Two small mitre gears of module 0.8 drive the last axis of a robot's wrist, and their backlash depends on how deep one gear's cartridge stands in the forearm. Something must fill the space between the forearm's seat and the cartridge's flange: about 0.5 mm, but up to 0.3 mm more or less from arm to arm. The flange is 58 mm across in a 59 mm recess, the cartridge's pilot is 45.8 mm, and eight M3 screws on a 52 mm circle clamp the joint. One is fitted in each of 400 arms a year, and the fitter judges the backlash with the gears in mesh.

Machining every seat to suit its gears would mean measuring, dismantling and cutting again. A set of flat rings in graded thickness lets the fitter choose and clamp.

The rings run from 0.2 to 0.8 mm in steps of 0.05 mm, which covers the whole spread; the middle one is 0.5 mm. Stainless shim stock is sold in even thickness and doesn't rust in the joint.

The ring is 58 mm across, the same as the flange, so the full face is supported under the screws. Its bore of 46.3 mm passes the pilot with 0.25 mm a side, so the ring doesn't disturb the cartridge's centring. Eight 3.4 mm holes let the screws through.

Laser cutting makes every thickness from one drawing, with no die. Tumbling takes off the burr, which would otherwise hold the faces apart.

The part in build123d (millimetres):

```python
"""Pivot shim."""

import math
from collections import namedtuple
from build123d import *

X, Y, Z = Vector(1, 0, 0), Vector(0, 1, 0), Vector(0, 0, 1)
PITCH = {2: 0.4, 2.5: 0.45, 3: 0.5, 4: 0.7, 5: 0.8, 6: 1, 8: 1.25}  # ISO metric coarse
CLEAR = {2.5: 2.9, 3: 3.4, 4: 4.5, 5: 5.5, 6: 6.6, 8: 9}
STOCK = 2  # left on a casting for machining
LEAD = 0.5  # lead-in chamfer
SHIM = 0.5
Reducer = namedtuple("Reducer", "ratio out_d proud ring body_d flange_d seat back rear_d length cup_d teeth bolts taps")
REDUCER = {
    "J1": Reducer(80, 76, 3, 16, 90, 115, 12, 21, 90, 48.5, 61, (32, 42), (102, 12, 4), (57, 12, 4)),
    "J2": Reducer(80, 63, 4, 15, 86, 107, 26, 36, 67, 39, 61, (28, 38), (96, 8, 5), (42, 8, 8)),
    "J3": Reducer(80, 52, 4, 12.5, 72, 93, 23.5, 33.5, 56, 36.5, 49, (27, 35.5), (82, 8, 5), (32, 8, 6)),
    "J4": Reducer(80, 54, 3, 15, 64, 84, 13, 20, 64, 48.5, 42, (33, 41), (74, 12, 3), (40, 12, 3)),
    "J5": Reducer(80, 34, 2.5, 8, 46, 58, 20.5, 25.5, 46, 26.5, 34, (14, 20), (52, 8, 3), (23, 6, 4)),
    "J6": Reducer(50, 38, 0.5, 10, 55, 52, 15, 26, 40, 28, 34, (20, 26), (47, 6, 3), (29, 8, 2.5)),
}
SLIDE = 1.5  # each way, to tension a belt


def facing(origin, way, x=None):
    """A place whose z points along way."""
    way = Vector(way)
    return Plane(origin, x if x is not None else Y if abs(way.X) > 0.99 else X - way * way.X, way).location


def circle_of(centre, way, pattern, turn=0.0):
    """The points of a bolt circle, the first half a step off the x axis."""
    d, count = pattern[:2]
    return [(facing(centre, way) * Rot(0, 0, turn + (k + 0.5) * 360 / count) * Pos(d / 2, 0, 0)).position for k in range(count)]


def cutter(cut, spot):
    """What one tool takes away at one spot."""
    if cut.kind == "face":
        return prism(cut.d, Plane(facing(spot, cut.way)), cut.depth)
    if cut.kind == "spigot":
        r, outer = cut.d[0] / 2, cut.d[1] / 2
        return facing(spot, cut.way) * spun([(r, 0), (outer, 0), (outer, cut.depth), (r - LEAD, cut.depth), (r, cut.depth - LEAD)])
    r = cut.d / 2
    if cut.kind == "slot":
        a, b = spot
        run = (b - a).length
        ends = [Solid.make_cylinder(r, cut.depth, Plane((x, 0, -cut.depth))) for x in (0, run)]
        return facing(a, cut.way, b - a) * Solid.make_box(run, cut.d, cut.depth, Plane((0, -r, -cut.depth))).fuse(*ends)
    side = [(r, 0), (r, -cut.depth)]
    if cut.kind == "tap":
        core = (cut.d - PITCH[cut.d]) / 2
        side += [(core, -cut.depth), (core, -cut.depth - 2 * PITCH[cut.d])]
    elif cut.kind == "sink":
        side = [(r, 0), (r - cut.depth, -cut.depth)]
    elif cut.kind == "seat" and cut.fit:
        side = [(r + LEAD, 0), (r, -LEAD), (r, -cut.depth)]
    return facing(spot, cut.way) * spun([(0, 0), *side, (0, side[-1][1])])


def machine(cuts):
    """Takes a table of machined features from the part being built."""
    for cut in cuts.values():
        if cut.kind == "lands":
            outline, d = cut.d
            add(prism(outline, Plane.XY, -cut.depth, 2 * STOCK) - [post(spot, cut.way, d / 2, cut.depth) for spot in cut.spots], mode=Mode.SUBTRACT)
        else:
            add([cutter(cut, spot) for spot in cut.spots], mode=Mode.SUBTRACT)


def hull(circles, grow=0.0):
    """The outline of tangents round a list of circles, grown outward."""
    rounds = [(Vector(u, v), r + grow) for u, v, r in circles]
    normals = []
    for (a, ra), (b, rb) in zip(rounds, rounds[1:] + rounds[:1]):
        normals.append((b - a).normalized().rotate(Axis.Z, -math.degrees(math.acos((ra - rb) / (b - a).length))))
    edges = []
    for k, (centre, r) in enumerate(rounds):
        before, after = normals[k - 1], normals[k]
        following, next_r = rounds[(k + 1) % len(rounds)]
        edges.append(Edge.make_tangent_arc(centre + before * r, Z.cross(before), centre + after * r))
        edges.append(Edge.make_line(centre + after * r, following + after * next_r))
    return Wire(edges)


def prism(circles, plane, length, grow=0.0):
    return Solid.extrude(Face(plane * hull(circles, grow)), plane.z_dir * length)


def post(start, way, r, length, taper=0.0):
    """A round boss."""
    plane = Plane(facing(start, way))
    return Solid.make_cone(r, r - taper * length, length, plane) if taper else Solid.make_cylinder(r, length, plane)


def spun(profile):
    """A half section of (radius, z), revolved about z."""
    return Solid.revolve(Face(Wire.make_polygon([(r, 0, z) for r, z in profile])), 360, Axis.Z)


Flat = namedtuple("Flat", "outline thickness windows holes slots cuts")  # holes: (u, v, d); slots: (u, v, along, width)


def shim(bore, outside, screws):
    """Cut in steps of 0.05 from 0.2 to 0.8 thick, and chosen to set the mitre gears' backlash; the middle one is drawn."""
    return Flat([(0, 0, outside / 2)], SHIM, [], [(0, 0, bore + 0.3)] + [(p.X, p.Y, CLEAR[3]) for p in circle_of((0, 0, 0), Z, screws)], [], {})


PIVOT_SHIM = shim(REDUCER["J5"].body_d, REDUCER["J5"].flange_d, REDUCER["J5"].bolts)
f = PIVOT_SHIM

with BuildPart() as plate:
    with BuildSketch():
        add(Face(hull(f.outline), [hull(w) for w in f.windows]) if len(f.outline) > 1 else Face(Wire.make_circle(f.outline[0][2])))
        for u, v, d in f.holes:
            with Locations((u, v)):
                Circle(d / 2, mode=Mode.SUBTRACT)
        for u, v, along, width in f.slots:
            with Locations((u, v)):
                SlotCenterToCenter(2 * SLIDE, width, rotation=along, mode=Mode.SUBTRACT)
    extrude(amount=f.thickness)
    machine(f.cuts)

result = plate.part
```
